A drone's landing camera sits in a small box that looks down, and the box hangs by its lid. Sixty lids a year are needed.

Datum: the lid's centre, x across, y aft, in mm. The box's rim is 52 x 48 outside. Two pips stand 1 mm above it at x ±21.5, and the lid rests on them. Each takes a 2.2 mm tapping screw, and a foam seal fills the gap along the rim. Two standoffs, 6 mm thick, rise from the lid at (±14, 5) and hold it by M3 screws put in from inside the box.

The camera's 2.4 mm lead comes up through the middle in a slit grommet, made for a 7 mm hole in a 2 mm wall. Its plug measures 5 x 2.8 mm. Box and camera weigh about 40 g; reckon with 3 g and with rain from above.

At 3 g the box pulls with 0.04 x 3 x 9.81 = 1.2 N, so strength decides nothing. The lid has to be flat, to press the seal evenly, and 2 mm thick for the grommet. Phenolic laminate of that thickness, routed to shape, is both.

I make it 53 x 49 mm with 3 mm corner radii. It stands half a millimetre beyond the rim on every side, so the foam is covered to its outer edge.

The holes follow the neighbours: 3.2 mm for the standoffs' screws, 2.4 mm for the tapping screws and 7 mm in the middle, which passes the plug's 5.7 mm diagonal. The standoffs bear on the lid itself and the box hangs from the two outer screws. The plate above leaves no room for a driver over these, so for service box, lid and standoffs come down together.

The model, in build123d:

```python
"""Box lid."""

from build123d import *

PLATE = 2
M3_CLEAR = 3.2
PORT_D = 7
CROSS_Y = 243
BOX_Y, BOX, BOX_SCREWS = CROSS_Y + 42, (56, 52, 28), 43
HANGER_POSTS = ((-14, BOX_Y + 5), (14, BOX_Y + 5))
CUT = Mode.SUBTRACT
SIDES = (1, -1)


def holes(points, d):
    with Locations(*points):
        Circle(d / 2, mode=CUT)


BOX_PIPS = [(side * BOX_SCREWS / 2, 0) for side in SIDES]

with BuildPart() as lid:
    with BuildSketch():
        RectangleRounded(BOX[0] - 3, BOX[1] - 3, 3)
        holes([(x, y - BOX_Y) for x, y in HANGER_POSTS], M3_CLEAR)
        holes(BOX_PIPS, 2.4)
        holes([(0, 0)], PORT_D)
    extrude(amount=PLATE)

result = lid.part
```
